Behind each shoulder of a robot, one upright part ties together two gear axes and carries a further servo. Datum: the first gear's axis; x outward, z up, in mm.

- (0, 0): an 8 mm hardened pin, pressed in, on which the first gear runs. The pin locates the whole part.
- (32, 0): a stud for the second gear, held by an M5 screw. It must float 0.5 mm each way until tightened.
- (-41.5, ±13.5): M2.5 screws, through spacers in front.
- (7, 32.5) and (7, 41): M3 screws, through spacers in front.
- Servo on the rear face: M2.5 at x = ±16, z = 9 and -11.
- A toothed sector sweeps through the part's plane from z = 23.5 to 27.5, out to x = 9.
- Tooth force at stall: 665 N between pin and stud.
- One for a left and one for a right arm; ten a year.

All the interfaces lie on two parallel faces, so a flat plate does it: aluminium 6061, laser-cut, with drilled holes and the pin's hole reamed. Since every hole goes through, the same plate turned over fits the other arm.

It is 8 mm thick because the pin stands out of it like a cantilever and needs length to grip. The reamed hole is 7.98 mm, a press fit.

Only that hole locates. The M2.5 holes are 2.9 mm, the M3 ones 3.8 mm and the stud's 6 mm, so the plate can follow its pin, and then the stud its gear, before anything is tightened. Tooth forces on pin and stud are opposite, but stand nearly square to the line between them, so they turn the plate with 625 N x 32 mm = 20 N m. As the holes have play, the clamping of the screws through the spacers holds it: the two pairs are 61 mm apart and take 330 N each, which at a friction of 0.15 needs 1.1 kN a screw. An M2.5 screw of stainless A4-80 gives 1.4 kN at 70% of its yield, so these must be tightened to that. Even if the neck took all 20 N m, it would see about 105 MPa, against a yield of 240 MPa for 6061-T6.

A slot from z = 20 to 28.5 lets the sector through. Its end lies at x = 11, 2 mm beyond the teeth. Outside it, a neck about 12 mm wide carries the upper tab with both M3 screws. A 14 x 24 mm window opens the inner half.

CAD program (CadQuery, mm):

```python
"""Shoulder bridge. x points outward and z up; the first gear's axis lies at x = 20, z = -48, and y = 0 is halfway through the plate."""

import cadquery as cq

CLEAR = {2: 2.2, 2.5: 2.7, 3: 3.4, 4: 4.5, 5: 5.5, 6: 6.6}
SEAT_PRESS = 0.02
LARGE = dict(width=33.5, horn_z=24.5, face_x=13.5, face_y=(10.5, -41.5), side_y=(-4, -36), side_z=10)
NEEDLE_BEARING = (8, 12, 8)
PIN_D = NEEDLE_BEARING[0]
PIN_FLOAT = 0.5  # each way: a pin or its bearing finds its mate first, and is clamped there
PIN_HOLE = PIN_D - SEAT_PRESS
MODULE = 1
HORN_TEETH = 32
SWING_UP = 4
ROLL_X = 52
ROLL_Z = -48
HELPER_X = ROLL_X - MODULE * HORN_TEETH
BLOCK_TOP = -2.5
BLOCK_FLANGE_T = 3
BLOCK_REAR_SCREWS = [(27, -7), (27, -15.5)]
SECTOR_TOP = SWING_UP - LARGE["horn_z"]
SECTOR_ROOF = SECTOR_TOP + 1
SWING_HELPER_Z = -2 * LARGE["horn_z"]
BRIDGE_T = 8
BRIDGE_HALF = 20
PLATE_TAB_X = LARGE["width"] / 2 + BLOCK_FLANGE_T + 3
BRIDGE_HOLE = 3.8
STUD = dict(screw=5)
BOTH = (-1, 1)

HELPER_TAIL = [(HELPER_X + LARGE["face_y"][1], ROLL_Z + s * LARGE["face_x"]) for s in BOTH]
SWING_HELPER_SCREWS = [(-v, SWING_HELPER_Z + s * LARGE["side_z"]) for v in LARGE["side_y"] for s in BOTH]

y, low, high, inner, riser = BRIDGE_T / 2, ROLL_Z - BRIDGE_HALF, ROLL_Z + BRIDGE_HALF, HELPER_TAIL[0][0] - 4.5, 31

# corners (x, z, radius)
corners = [
    (inner, low, 5),
    (ROLL_X + 11, low, 16),
    (ROLL_X + 11, high - 4, 8),
    (riser + 12, high + 6, 8),
    (riser + 8, BLOCK_TOP, 5),
    (PLATE_TAB_X, BLOCK_TOP, 3),
    (PLATE_TAB_X, SECTOR_ROOF, 3),
    (riser, SECTOR_ROOF, 2),
    (riser, high, 2),
    (inner, high, 5),
]
bridge = cq.Workplane("XZ").polyline([(u, v) for u, v, _ in corners]).close().extrude(y, both=True)
for u, v, radius in corners:
    bridge = bridge.edges(cq.selectors.NearestToPointSelector((u, 0, v))).fillet(radius)

window = (
    cq.Workplane("XZ")
    .center((inner + 10 - 2) / 2, ROLL_Z)
    .rect(-2 - (inner + 10), high - low - 16)
    .extrude(y, both=True)
    .edges("|Y")
    .fillet(4)
)

bridge = (
    bridge.cut(window)
    .copyWorkplane(cq.Workplane("XZ", origin=(0, -y, 0)))
    .pushPoints([(HELPER_X, ROLL_Z)])
    .hole(PIN_HOLE)
    .pushPoints([(ROLL_X, ROLL_Z)])
    .hole(STUD["screw"] + 2 * PIN_FLOAT)
    .pushPoints(HELPER_TAIL + SWING_HELPER_SCREWS)
    .hole(CLEAR[2.5] + 0.2)
    .pushPoints(BLOCK_REAR_SCREWS)
    .hole(BRIDGE_HOLE)
)

result = bridge
```
